On the trailing bogie of a rail-hung robot, guide rollers run along the edges of the rail's lower flange. This part lifts one roller to the flange's height. Heights count from the top of the bogie plate.

- Plate: 8 mm thick, tapped M8 right through; its edge is 13 mm from the hole's axis.
- Roller: M8 stud 25 mm long, with a collar 14 mm across that must seat firmly. The tyre starts 2 mm above that seat and is 14 mm wide, with 1 mm chamfers.
- Flange edge: from 21 to 27 mm up.
- Load: 100 N sideways from the flange.
- Indoors; 240 a year.

The stud sets the length. At 17 mm, the remaining 8 mm of thread just fills the plate and nothing sticks out below. The tyre's flat part then runs from 20 to 32 mm up and covers the whole flange edge.

The rest is a plain tube, turned from 6061 and anodised. The bore is 8.4 mm, so the stud drops through freely. The outside is 16 mm: it carries the full 14 mm collar and stays well inside the plate's edge.

The push acts 24 mm above the foot, so it bends the post with 100 x 24 = 2.4 N m. On the foot's 15.2 / 9.2 ring (298 mm3, 115 mm2) that is 8 MPa. The foot only stands on the plate, so the stud must press it down with more than 8 x 115 = 0.92 kN, or one side lifts. Tightened to 6 N m, an M8 stud gives about 6 / (0.2 x 0.008) = 3.75 kN. That adds 33 MPa, and 41 MPa in all is little for 6061. Steel would add only weight. Both ends are alike, with corners broken 0.4 mm, so it goes on either way up.

CAD program (CadQuery, mm):

```python
"""Roller post."""

import cadquery as cq

BREAK = 0.4  # chamfer on turned corners

outside = 16
inside = 8.4
end = 17

result = (
    cq.Workplane("XY")
    .circle(outside / 2)
    .circle(inside / 2)
    .extrude(end)
    .faces("<Z or >Z")
    .edges()
    .chamfer(BREAK)
)
```
